The cradle carries a welding carriage's travel motor and pinion, and tilts 4.8° to lift the pinion out of its rack; measure x across the rail from its middle, f forward of the hinge axis and h above it. It hinges on a rod either side of a fixed lug at x 22 to 38, f -11 to 8, in bushes of 12 mm outside diameter on the left and 14 mm on the right, and holds a 24 × 5 mm pinion bearing from x 12 at f 44, h 5.75 (teeth at x 0, 235 N), a motor plate at x 56, a lifting finger at h 34.7 that takes 210 N, and a spring of up to 190 N round an 8 mm post at x 48, f 66.5, while a limit screw meets it at x 42, f 52, h -8.5. Above h 9.5 a chassis covers everything behind f 8, a carrier lies below h -10.5 with a front lug from f 60 at x 22 to 38, a rod end that stands out of this lug to x 40.5, and behind f -12 a wing up to h -2.5 that meets the fixed lug's right side in a 4.2 mm fillet, the pinion's set screws at x 38 and 48 are tightened from above, and 300 are built a year.

Pinion bearing and hinge decide how the teeth meet, so both belong in one stiff piece. I mill it from 6061 plate and cut the bearing seat and the left hinge seat in one set-up.

The base is 17 mm thick and lies 1 mm under the chassis, or 0.3 mm when tilted. Only the front 30 mm rises to h 34.7, where it carries the finger and two of the motor plate's screws. The bearing lies at the very left face, so its middle is only 14.5 mm from the middle of the teeth.

A fork with 0.1 mm of play on each side straddles the fixed lug and takes the side thrust. Left sharp, the rear inner edge of its right prong would overlap the fillet between lug and wing by 0.07 mm and spoil that play. A 1.2 mm chamfer on this edge ends where the fillet begins, and keeps the 0.1 mm; it leaves 0.8 mm of wall at the inner mouth of the hinge seat, 7 mm short of the bush. The right hinge seat is 14 mm wide and leaves 1.5 mm of wall above and below, the thinnest place in the piece apart from the 0.8 mm at that chamfer.

The spring presses on an ear 4 mm thick that passes beside the carrier's front lug. Its 9.5 mm hole lets the post stay upright while the cradle tilts. Two holes from the top lead a key to the set screws, and two 3 mm dowels place the motor plate.

The part in build123d (millimetres):

```python
"""Cradle.

x is the brief's; y runs to the rear and z up from the work. The hinge axis lies at y 34, z 94.5, so f = 34 - y and h = z - 94.5.
"""

from math import radians, tan
from build123d import *

X = Vector(1, 0, 0)
Z = Vector(0, 0, 1)
PITCH = {2: 0.4, 3: 0.5, 4: 0.7, 5: 0.8, 6: 1, 8: 1.25}  # ISO metric coarse
CLEAR = {3: 3.4, 4: 4.5, 5: 5.5, 6: 6.6}  # ISO 273 medium
BEARINGS = {626: (6, 19, 6, 10.2), 695: (5, 13, 4, 7.6), 6000: (10, 26, 8, 15.1), 6001: (12, 28, 8, 17.1), 6801: (12, 21, 5, 14.9), 6802: (15, 24, 5, 17.9)}  # all sealed: bore, outside, width, inner ring
LEAD_IN = 0.4
BEARING_FIT = 0.01  # interference where a bearing's ring is pressed
END_PLAY = 0.1
CORNER = 3.2
DEEP_CORNER = 4.2
PIN = 3  # cross pins and small dowels
FOOT = (110, 46, 55)  # switchable magnet
RAIL_Z = FOOT[2]
MODULE = 1.5
RACK_H = 10
RACK_SEAT = 24  # floor of the rack's groove over the rail's underside
WHEEL_X = 33
LUG_R = 11
ROD_Y = 34
ROD_Z = 94.5
BUSH_D = 12
HEAD_BUSH_D = 14
CARRIER_X = (WHEEL_X - LUG_R, 54)
EYE_X = (CARRIER_X[0], 38)
EYE_TOP = 103
SPRING_POST = (48, -32.5)
CRADLE_X, CRADLE_Y, CRADLE_Z = (12, 56), (-25, 43), (86, 129.2)
CRADLE_BODY_Y, FORK_Y, FORK_EDGE = 5, 21, 1.2
EAR_X, EAR_Y, EAR_T = 41, -40, 4  # the cradle's seat for the mesh spring
FINGER_SCREWS = [(21, -19), (21, -7)]
PINION_TEETH = 17
PINION_Y = -10
PITCH_LINE = RAIL_Z + RACK_SEAT + RACK_H - MODULE
PINION_Z = PITCH_LINE + MODULE * PINION_TEETH / 2
PINION_SCREWS = (38, 48)
PLATE_SCREWS = [(-17, 119), (-1.5, 121), (17, 94.5)]
PLATE_DOWELS = [(-20.5, 111.5), (7, 94.5)]


def at(point, up, x=None):
    """The place at a point whose z runs along up."""
    return Location(Plane(point, x_dir=x, z_dir=up))


def on_z(level):
    return Plane.XY.offset(level)


def length(limits):
    return limits[1] - limits[0]


def patch(us, vs, radius=0, mode=Mode.ADD):
    """A rectangle between limits, in the open sketch."""
    us, vs = sorted(us), sorted(vs)
    with Locations((sum(us) / 2, sum(vs) / 2)):
        if radius:
            RectangleRounded(length(us), length(vs), radius, mode=mode)
        else:
            Rectangle(length(us), length(vs), mode=mode)


def brick(xs, ys, zs, mode=Mode.ADD):
    """A box between limits, in the open part."""
    xs, ys, zs = sorted(xs), sorted(ys), sorted(zs)
    with Locations((sum(xs) / 2, sum(ys) / 2, sum(zs) / 2)):
        Box(length(xs), length(ys), length(zs), mode=mode)


def round_corners(sketch, points, radius):
    fillet([sketch.vertices().sort_by_distance((*p, 0))[0] for p in points], radius)


def turned(profile, mode=Mode.ADD):
    """Revolves (radius, height) corners about z."""
    with BuildSketch(Plane.XZ) as section:
        Polygon(*profile, align=None)
    return revolve(section.sketch, Axis.Z, mode=mode)


def hole(points, way, d, depth, fit="drilled", sink=0, counterbore=None, pointed=False):
    """Holes that start at the points and run along way.

    fit: drilled, flat (flat-bottomed), reamed, bored, tapped (blind, on a deeper core hole) or tapped through.
    Reamed and bored holes get a lead-in; one of no depth is that lead-in alone. A pointed hole ends in the drill's cone.
    """
    if fit in ("reamed", "bored"):
        sink = d + 2 * LEAD_IN
    corners = [(0, 0)]
    if counterbore:
        corners += [(counterbore[0] / 2, 0), (counterbore[0] / 2, counterbore[1]), (d / 2, counterbore[1])]
    elif sink:
        corners += [(sink / 2, 0), (d / 2, (sink - d) / 2)]
    else:
        corners += [(d / 2, 0)]
    if depth:
        corners += [(d / 2, depth)]
    if fit == "tapped":
        corners += [((d - PITCH[d]) / 2, depth), ((d - PITCH[d]) / 2, depth + 2 * PITCH[d])]
    cutter = turned(corners + [(0, corners[-1][1] + pointed * d / 2 / tan(radians(59)))], Mode.PRIVATE)
    with Locations(*[at(p, way) for p in points]):
        add(cutter, mode=Mode.SUBTRACT)


(left, right), (low, top) = CRADLE_X, CRADLE_Z
seat = BEARINGS[6802]
with BuildPart() as cradle:
    with BuildSketch(on_z(low)) as plan:
        patch(CRADLE_X, CRADLE_Y)
        patch((EAR_X, right), (EAR_Y, CRADLE_Y[0]))
        round_corners(plan, [(EAR_X, CRADLE_Y[0])], CORNER)
    extrude(amount=EAR_T)
    brick(CRADLE_X, CRADLE_Y, (low, EYE_TOP))
    brick(CRADLE_X, (CRADLE_Y[0], CRADLE_BODY_Y), CRADLE_Z)
    with BuildSketch(on_z(low)):
        patch((EYE_X[0] - END_PLAY, EYE_X[1] + END_PLAY), (FORK_Y, CRADLE_Y[1] + 10), DEEP_CORNER)  # fork round the carrier's rear lug
    extrude(amount=top - low, mode=Mode.SUBTRACT)
    chamfer(cradle.edges().filter_by(Axis.Z).sort_by_distance((EYE_X[1] + END_PLAY, CRADLE_Y[1], low))[0], FORK_EDGE)  # clears the fillet between the carrier's rear lug and wing
    hole([(*SPRING_POST, low + EAR_T)], -Z, 9.5, EAR_T)
    hole([(*p, top) for p in FINGER_SCREWS], -Z, 4, 10, "tapped")
    hole([(x, PINION_Y, top) for x in PINION_SCREWS], -Z, CLEAR[4], top - PINION_Z - 8)  # way to the set screws
    hole([(left, PINION_Y, PINION_Z)], X, 20, right - left)
    hole([(left, PINION_Y, PINION_Z)], X, seat[1] - BEARING_FIT, seat[2], "bored")
    hole([(left, ROD_Y, ROD_Z)], X, BUSH_D, EYE_X[0] - left, "reamed")
    hole([(right, ROD_Y, ROD_Z)], -X, HEAD_BUSH_D, right - EYE_X[1], "reamed")
    hole([(right, *p) for p in PLATE_SCREWS], -X, 4, 10, "tapped")
    hole([(right, *p) for p in PLATE_DOWELS], -X, PIN, 6, "reamed")

result = cradle.part
```
